- Clamps a drone's removable payload: turned by a lever, it presses the payload's aluminium tongue down in a dovetail.
- It is fixed on a 4 mm steel shaft, which turns in a 4.1 mm bore. The bore's axis lies 3.72 mm above the tongue's top when locked.
- Opening the lever by 60 degrees must free the tongue by at least 0.4 mm. Beyond the locked position, 20 degrees of swing should take up play and wear.
- Room: a window 16.4 mm long along the shaft and 14 mm wide.
- The hand gives 25 N at 18 mm from the shaft. At least 300 N of clamping is wanted, and vibration must not open it.
- The payload weighs up to 3 kg. Outdoor use; 600 a year.

A round cam with its hole off centre does all this, and it is only a turned slug with one reamed hole. Brass cuts easily and slides on aluminium without seizing.

The cam is 7 mm across and its hole is 0.5 mm off centre. Locked, its centre stands 60 degrees from straight down, so it reaches 3.75 mm below the shaft and would press by 0.03 mm if the shaft stayed midway in its bore. The load lifts the shaft by 0.05 mm, so the lever goes about 7 degrees further to press as much. Opened by 60 degrees, it reaches 3.25 mm and frees the tongue by 0.47 mm, or by 0.42 mm if the shaft lies at the bottom of its bore. Turned 22 degrees past locked, it gains 0.14 mm: 0.05 mm for the shaft's play and 0.09 mm for wear.

The contact lies 0.43 mm beside the shaft and 3.72 mm below it, a slope of about 7 degrees. Friction of 0.12 at the tongue alone holds that. With friction of 0.15, the hand's 450 N·mm clamps with 450 / (0.43 + 0.15 × 5.7) = 350 N.

At 16 mm long it fills the window with 0.2 mm at each end, and has a long press fit on the shaft. The thinnest wall is 1 mm.

CAD program (CadQuery, mm):

```python
"""Lock cam. Z runs along the shaft; the origin lies at one end on the cam's own axis, 0.5 mm from the shaft's."""

import cadquery as cq

LEAD_IN = 0.3
PIN_PRESS = 0.02  # a dowel's hole is reamed so much under its size
CAM_D = 7
CAM_L = 16
CAM_THROW = 0.5
CAM_SHAFT = 4

cam = (
    cq.Workplane("XY")
    .circle(CAM_D / 2)
    .moveTo(-CAM_THROW, 0)
    .circle((CAM_SHAFT - PIN_PRESS) / 2)
    .extrude(-CAM_L)
    .faces(">Z")
    .edges(cq.selectors.RadiusNthSelector(0))
    .chamfer(LEAD_IN)
)

result = cam
```
